This is the main mounting plate of a rope-hung washing robot, 150 a year, and everything below is measured from its centre, x across and y up. Under it lies a channel frame 410 wide and 972 long, with M5 screws at x ±191; two rope locks, 44 x 50 and sunk 13 mm into it, sit at y 473, x 0 and 110.5, each on M6 screws 37 mm to either side, with ropes at x -6.5 and 104 that continue below to y 305 and 342. A battery of 290 x 136 at y -92 and a tank 320 wide from y -445 to -182 pass through, as do M20 suction guides at (±252, ±140) and (±350, ±64); fan ducts of 98 mm bore stand on it, over openings at x ±322; fender pivots take M8 at (±345, ±172). Arresting a fall puts 3.1 kN in its plane on one lock's four screws, outdoors and wet.

The big load lies in the plate's own plane, so a flat sheet can carry it. Four M6 screws share 3.1 kN: 775 N each on average. The rope pulls 6.5 mm beside the lock's middle, so the nearer two take 3,100 x 43.5 / 74 / 2 = 911 N each, or 51 MPa of bearing in 3 mm. Beside the tank two 46 mm strips remain; less a 5.5 mm hole each, they see 3,100 / (2 x 40.5 x 3) = 13 MPa.

I choose 5052 sheet, laser-cut in one pass with all its holes and powder-coated. Nothing is bent, because the frame below gives the stiffness.

Each lock sits in an open bay 46 mm wide, which narrows to a slot for its rope: 24 mm for the working rope, 20 for the other. The battery's opening is 1 mm larger on each side. Only 16 mm of sheet is left between battery and tank, so that strip is no load path. Wings at the four corners carry the hoses' ports.

The part in CadQuery (millimetres):

```python
"""Deck."""

import math
import cadquery as cq

DECK_TOP, DECK_T = 130, 3
DECK_UNDER = DECK_TOP - DECK_T
SPINE_HALF = 210
POD_X, POD_HALF = 409, 202
R_WAIST = 75
R_POD = 52
FAN_X = 322
WING_PORTS = (-305, -254, 285)
WING_PORT_Y = 486
PORT_D = 28
BRACE_Y = (150, 194)
DECK_SCREW_X, DECK_SCREW_Y = 191, (-400, -300, 0, 280, 400, *BRACE_Y, *(-y for y in BRACE_Y))
WING_X, WING_Y, WING_KNEE, WING_ROOT, LOBE_X = 337, 513, 465, (222, 396), 250
WING_SCREWS = ((325, 501), (224, 452))
EAR = (231, 366)
PAD_X = 95
PAD_Y = -501
PAD_PITCH = 24
WHEEL_Y = 319
PIVOT = (345, 172)
ARM_ANGLE = 25
ARM_SWING = 20
ARM_TAIL = 42
POST_D = 10
SPRING_POST = (250, 112)
PROBE = (318, 146)
CUPS = ((252, 140), (350, 64))
GUIDE_THREAD = 20
MANIFOLD_AT = (236, 76)
MANIFOLD_BOLTS = 48
VACUUM_PUMP = (222, -66)
EXHAUST = (172, 50)
PUMP_PITCH = 80
DUCT_D, DUCT_EARS = 98, (58, 30)  # ears: radius, angle off X
MODULE = 2
TEETH = (50, 19, 40)
DRUM_Y, DRUM_Z, TRAIN_SLANT, TRAIN_KNEE = 210, 200, -3.5, -6  # of the rope drive's gears, from which the reducer's place follows
ROPE_X, ROPE_Z = -6.5, 131  # the working rope's line through its lock
ROPE_SLOT_Y = 305
ROPE_SLOT_W = 24
TRAIN = [(DRUM_Y + s * math.cos(math.radians(TRAIN_SLANT)), DRUM_Z + s * math.sin(math.radians(TRAIN_SLANT))) for s in (0, MODULE * (TEETH[0] + TEETH[1]) / 2)]
CHEEK_IN = 28
CHEEK_T = 18
CHEEK_FEET = (165, 320, 425)
PLATE_IN = 80
PLATE_T = 10
PLATE_FEET = 38
REDUCER_W = 73
REDUCER_WELL = (71, 86)
CHUTE_SCREW_X = 13
CHUTE_SCREWS = (140, 374)
LOCK_Y = 473
LOCK_SIZE = (44, 50)
LOCK_BOLTS = (-13, 7)
FOOT_X = CHEEK_IN + CHEEK_T / 2
SAFETY_X = 104
SAFETY_LOCK_X = SAFETY_X - ROPE_X
ROPE_TUBE_X = 173
ROPE_TUBE_SLOT = (20, 342)
P_CLIP_D = 19
P_CLIP_HOLE = 18
P_CLIP_Y = (305, 0, -470)
ROPE_TUBE_Z = DECK_UNDER - P_CLIP_D / 2
ROPE_TUBE = [(SAFETY_X, LOCK_Y - LOCK_SIZE[1] / 2 - 6, ROPE_Z), (SAFETY_X, 408, ROPE_Z), (SAFETY_X, 338, ROPE_TUBE_Z), (ROPE_TUBE_X, -50, ROPE_TUBE_Z), (ROPE_TUBE_X, -430, ROPE_TUBE_Z),
             (156, -522, ROPE_TUBE_Z), (156, -564, 125)]  # corners of the tube that leads the second rope on under the deck
TANK_HALF = 160
TANK_Y = (-445, -182)
TANK_PLAY = 4
HOSE_PORT = (163, -140, 24)
STRAP_T = 1.5
BATTERY_Y = -92
BATTERY_SIZE = (290, 136, 212)
BATTERY_BOLT = 155
RAIL_SCREWS = 18
BOX_AT = (118, 165)
BOX_POSTS = (98, 178)
DECK_UNITS = {"Servo drive": ((-125, 395), 60), "Converter": ((125, 385), 60), "Contactor": ((-68, 95), 44), "Fuse block": ((-115, 28), 24), "Radio": ((0, 20), 24)}
DECK_PORT = (BOX_AT[0], 18, 40)  # cable way: x, y, diameter
CORNERS = ((1, 1), (-1, 1), (-1, -1), (1, -1))
UP = (0, 0, 1)


def sin(a):
    return math.sin(math.radians(a))


def cos(a):
    return math.cos(math.radians(a))


def rounded(corners):
    """A wire through corners (x, y, radius)."""
    face = cq.Face.makeFromWires(cq.Wire.makePolygon([cq.Vector(x, y, 0) for x, y, _ in corners], close=True))
    for x, y, r in corners:
        face = face.fillet2D(r, [min(face.Vertices(), key=lambda v: math.hypot(v.X - x, v.Y - y))])
    return face.outerWire()


def oblong(w, l, r, x=0, y=0):
    return cq.Workplane("XY").rect(w, l).extrude(DECK_T).edges("|Z").fillet(r).translate((x, y, 0))


def square_of(w, l=None):
    return [(a * w / 2, b * (l or w) / 2) for a, b in CORNERS]


def arm_point(a, b, across, along, swing=0):
    """Where a point of the arm at corner a, b lies on the deck."""
    angle = ARM_ANGLE - swing
    return a * (PIVOT[0] + along * sin(angle) + across * cos(angle)), b * (PIVOT[1] + along * cos(angle) - across * sin(angle))


DUCT_SCREWS = square_of(2 * DUCT_EARS[0] * cos(DUCT_EARS[1]), 2 * DUCT_EARS[0] * sin(DUCT_EARS[1]))
CUP_PLACES = [(a * x, b * y) for a in (1, -1) for b in (1, -1) for x, y in CUPS]
TANK_MIDDLE = sum(TANK_Y) / 2
LOCK_SCREWS = (CHEEK_FEET[-1], *(LOCK_Y + y for y in LOCK_BOLTS))


def on_rope_tube(y):
    """A place on a straight of the rope tube; its X runs down the tube, its Z points to the deck."""
    a, b = next((cq.Vector(a), cq.Vector(b)) for a, b in zip(ROPE_TUBE, ROPE_TUBE[1:]) if b[1] < y)
    return cq.Plane(a + (b - a) * ((y - a.y) / (b.y - a.y)), xDir=b - a, normal=UP)


P_CLIPS = [on_rope_tube(y) for y in P_CLIP_Y]
P_CLIP_SCREWS = [place.toWorldCoords((0, -P_CLIP_HOLE, 0)).toTuple()[:2] for place in P_CLIPS]
SAFETY_LOCK_SCREWS = [(SAFETY_LOCK_X + s * FOOT_X, y) for s in (1, -1) for y in LOCK_SCREWS[1:]]


def deck_screws():
    """Screws that come up through the deck: diameter, x, y."""
    return [*((6, s * FOOT_X, y) for s in (1, -1) for y in (*CHEEK_FEET[:-1], *LOCK_SCREWS)), *((5, -PLATE_IN - PLATE_T / 2, TRAIN[1][0] + s * PLATE_FEET) for s in (1, -1)),
            *((6, s * BATTERY_BOLT, BATTERY_Y + a * RAIL_SCREWS / 2) for s, a in CORNERS), *((5, s * FAN_X + x, y) for s in (1, -1) for x, y in DUCT_SCREWS), *((3.5, CHUTE_SCREW_X, y) for y in CHUTE_SCREWS),
            *((6, x, y) for x, y in SAFETY_LOCK_SCREWS), *((5, x, y) for x, y in P_CLIP_SCREWS),
            *((4, a * x, a * y + s * pitch / 2) for (x, y), pitch in ((MANIFOLD_AT, MANIFOLD_BOLTS), (VACUUM_PUMP, PUMP_PITCH)) for a, s in CORNERS),
            *((4, x, y + s * pitch / 2) for (x, y), pitch in DECK_UNITS.values() for s in (1, -1)), *((4, BOX_AT[0] + x, BOX_AT[1] + y) for x, y in square_of(*BOX_POSTS)),
            *((5, s * PAD_X + a * PAD_PITCH / 2, PAD_Y) for s in (1, -1) for a in (1, -1)), *((3, a * (PROBE[0] + s * 8), b * (PROBE[1] + 2)) for a, b in CORNERS for s in (1, -1))]


def stop_slot(a, b):
    """The arm's tail post meets one end of this slot at each end of the swing."""
    first, middle, last = 0.25, ARM_SWING / 2, ARM_SWING - 0.25
    r = (POST_D + 0.4) / 2
    outer, inner = -ARM_TAIL - r, -ARM_TAIL + r
    return (
        cq.Workplane("XY")
        .moveTo(*arm_point(a, b, 0, outer, first))
        .threePointArc(arm_point(a, b, 0, outer, middle), arm_point(a, b, 0, outer, last))
        .threePointArc(arm_point(a, b, r, -ARM_TAIL, last), arm_point(a, b, 0, inner, last))
        .threePointArc(arm_point(a, b, 0, inner, middle), arm_point(a, b, 0, inner, first))
        .threePointArc(arm_point(a, b, -r, -ARM_TAIL, first), arm_point(a, b, 0, outer, first))
        .close()
        .extrude(DECK_T)
    )


def deck_outline():
    side = SPINE_HALF + 3
    quarter = [(POD_X + 3, POD_HALF + 3, R_POD + 3), (side, POD_HALF + 3, R_WAIST - 3), (side, WHEEL_Y - 38, 6), (LOBE_X + 12, WHEEL_Y - 2, 24), (WING_ROOT[0] + 3, EAR[1] - 11, 3),
               (EAR[0], EAR[1] - 5, 4), (EAR[0], EAR[1] + 5, 4), (WING_ROOT[0], EAR[1] + 8, 3), (*WING_ROOT, 6), (WING_X, WING_KNEE, 6), (WING_X, WING_Y, 6)]
    right, bay, foot = [*((x, -y, r) for x, y, r in reversed(quarter)), *quarter], LOCK_SIZE[0] / 2 + 1, LOCK_Y - LOCK_SIZE[1] / 2 - 1
    bays = []
    for lock, (slot, end) in ((SAFETY_LOCK_X, ROPE_TUBE_SLOT), (0, (ROPE_SLOT_W, ROPE_SLOT_Y))):
        near, far = ([(lock + s * bay, WING_Y, 3), (lock + s * bay, foot, 2), (lock + ROPE_X + s * slot / 2, foot, 2), (lock + ROPE_X + s * slot / 2, end, 2)] for s in (1, -1))
        bays += [*near, *reversed(far)]
    return rounded([*right, *bays, *((-x, y, r) for x, y, r in reversed(right))])


PLATE_OUT = PLATE_IN + PLATE_T

clearance = {3: 3.4, 3.5: 4, 4: 4.5, 5: 5.5, 6: 6.6}
# round holes: diameter, places
holes = [(clearance[size], [(x, y) for d, x, y in deck_screws() if d == size]) for size in clearance]
holes += [
    (5.5, [(s * DECK_SCREW_X, y) for s in (1, -1) for y in DECK_SCREW_Y]),
    (GUIDE_THREAD + 0.3, CUP_PLACES),
    (DECK_PORT[2], [DECK_PORT[:2]]),
    (PORT_D, [(x, s * WING_PORT_Y) for s in (1, -1) for x in WING_PORTS]),
    (HOSE_PORT[2], [(s * HOSE_PORT[0], HOSE_PORT[1]) for s in (1, -1)]),
    (6.4, [(s * (POD_X - SPINE_HALF + DECK_SCREW_X), 0) for s in (1, -1)]),
    (DUCT_D, [(s * FAN_X, 0) for s in (1, -1)]),
    (13, [(s * EXHAUST[0], s * EXHAUST[1]) for s in (1, -1)]),
    (8.4, [(a * PIVOT[0], b * PIVOT[1]) for a, b in CORNERS]),
    (4.5, [(a * SPRING_POST[0], b * SPRING_POST[1]) for a, b in CORNERS]),
    (4, [(a * x, b * y) for a, b in CORNERS for x, y in WING_SCREWS]),
]

result = cq.Workplane("XY").add(deck_outline()).toPending().extrude(DECK_T)
for d, places in holes:
    result = result.cut(cq.Workplane("XY").pushPoints(places).circle(d / 2).extrude(DECK_T))
for a, b in CORNERS:
    result = result.cut(stop_slot(a, b))
result = (
    result
    .cut(oblong(BATTERY_SIZE[0] + 2, BATTERY_SIZE[1] + 2, 9, y=BATTERY_Y))
    .cut(oblong(2 * (TANK_HALF + TANK_PLAY + 2 * STRAP_T), TANK_Y[1] - TANK_Y[0] + 5, 4, y=TANK_MIDDLE + 2.4))
    .cut(oblong(*REDUCER_WELL, 1, -PLATE_OUT - REDUCER_W / 2, TRAIN[1][0] - 2))
)
```
